Three small knives swing freely under the disc of a robotic mower and cut grass tips at 2,700 rpm, with the disc turning either way. Each hangs on a screw whose shoulder is 6.6 mm across and 1.2 mm long, 75 mm from the disc's centre, and must reach a cutting radius of 100 mm; the disc above it is flat. They meet wet grass, sand and the odd stone, the owner replaces them, and 60,000 are needed a year for new mowers alone.

Low mass matters most, because it sets both the pull on the screw and the blow on a stone. I stamp the blade from 0.8 mm stainless 420, which can be hardened to 50 HRC and resists rust in wet grass. It is 36 mm long and 18 mm wide and weighs about 3.2 g. Its centre of mass runs at 83 mm radius, so it pulls with 0.0032 × 0.083 × 283² = 21 N. That is only 3 MPa beside the hole.

The 7 mm hole leaves 0.4 mm of play on the shoulder, and the 1.2 mm gap leaves 0.4 mm over the thickness, so the blade swings even when dirty.

From the hole it reaches 25 mm outward. The short end behind it tapers to 10 mm.

Both long edges are ground with a 2 mm bevel. When the disc turns the other way, the second edge cuts, and the blade lasts about twice as long.

The model, in FreeCAD:

```python
"""Blade."""

import FreeCAD as App
import Part
from FreeCAD import Vector

BLADE_LONG, BLADE_WIDE, BLADE_THICK, BLADE_HOLE, BLADE_HEEL, BLADE_BEVEL = 36, 18, 0.8, 7, 11, 2
BLADE_OUTLINE = [(-BLADE_HEEL, 5), (-BLADE_HEEL, -5), (-2, -BLADE_WIDE / 2), (BLADE_LONG - BLADE_HEEL, -BLADE_WIDE / 2), (BLADE_LONG - BLADE_HEEL, BLADE_WIDE / 2), (-2, BLADE_WIDE / 2)]


def prism(points, direction):
    """The closed polygon through points, extruded along direction."""
    return Part.Face(Part.makePolygon([*points, points[0]])).extrude(direction)


half = BLADE_WIDE / 2
blade = prism([Vector(x, y, 0) for x, y in BLADE_OUTLINE], Vector(0, 0, BLADE_THICK))

# Round the two upright edges of the heel
heel_edges = [
    e for e in blade.Edges
    if abs(e.CenterOfMass.x + BLADE_HEEL) < 0.01 and abs(e.CenterOfMass.z - BLADE_THICK / 2) < 0.01
]
blade = blade.makeFillet(0.5, heel_edges)

hole = Part.makeCylinder(BLADE_HOLE / 2, BLADE_THICK + 2, Vector(0, 0, -1))
bevel = prism(
    [
        Vector(-BLADE_HEEL, half, 0),
        Vector(-BLADE_HEEL, half, BLADE_THICK),
        Vector(-BLADE_HEEL, half - BLADE_BEVEL, BLADE_THICK),
    ],
    Vector(BLADE_HEEL + BLADE_LONG, 0, 0),
)
blade = blade.cut(hole).cut(bevel).cut(bevel.mirror(Vector(0, 0, 0), Vector(0, 1, 0)))

result = blade.removeSplitter()
Part.show(result)
```
